When the pump cover of a laboratory dispenser is opened, it swings down and comes to rest on a small stop on the instrument's deck. Design that stop.

Datum: deck surface, midway between the stop's two screw holes; x forward, y along the row.

- Deck: 3.4 mm holes at y ±12.5, for M3 screws that come from below and reach 4 mm above the surface.
- Cover: a rubber strip, tilted by 37.5°, whose lower edge must land at x 2.5, 8 mm above the deck. The strip spans y -27 to 17.
- Load: about 2 N, the cover's weight at that point.
- A waste vessel passes overhead, 10 mm above the deck.
- Buffers and 70% ethanol are spilt and wiped up here; 4 to 40 °C.
- Quantity: 300 a year.

A stop that takes 2 N needs no special shape, only the right height and a top that the rubber can't miss. Square 8 mm aluminium bar gives both: its top is at the 8 mm where the cover should rest, and 2 mm under the passing vessel. The rubber's edge lands 2.5 mm ahead of the screw line, which leaves 1.5 mm of bar in front of it.

The bar is sawn to 33 mm, the 25 mm between the screws plus 4 mm at each end. That leaves 2.5 mm of metal round the threads at the ends, as at the sides.

Both M3 threads are cut from below, 5 mm deep for screws that enter by 4. Their drill holes end 2 mm under the top, so the face stays closed: the rubber meets no hole edge, and liquid finds no pocket. Anodising protects the bar from the spills.

CAD program (FreeCAD, mm):

```python
"""Long lug."""

import FreeCAD as App
import Part
from FreeCAD import Vector

LUG_W = 8
LONG_LUG = (224, -93, 33)
PITCH = {2.5: 0.45, 3: 0.5, 4: 0.7, 5: 0.8, 6: 1}


def holes(shape, places, d, depth):
    return shape.cut([Part.makeCylinder(d / 2, depth, p) for p in places])


def tapped(shape, places, d, depth):
    """Blind threads, with the tap drill two pitches deeper."""
    shape = holes(shape, places, d, depth)
    return holes(shape, places, d - PITCH[d], depth + 2 * PITCH[d])


def lug_holes(length):
    return [Vector(0, s * (length - LUG_W) / 2, 0) for s in (-1, 1)]


length = LONG_LUG[2]

lug = Part.makeBox(LUG_W, length, LUG_W, Vector(-LUG_W / 2, -length / 2, 0))
result = tapped(lug, lug_holes(length), 3, 5)
Part.show(result)
```
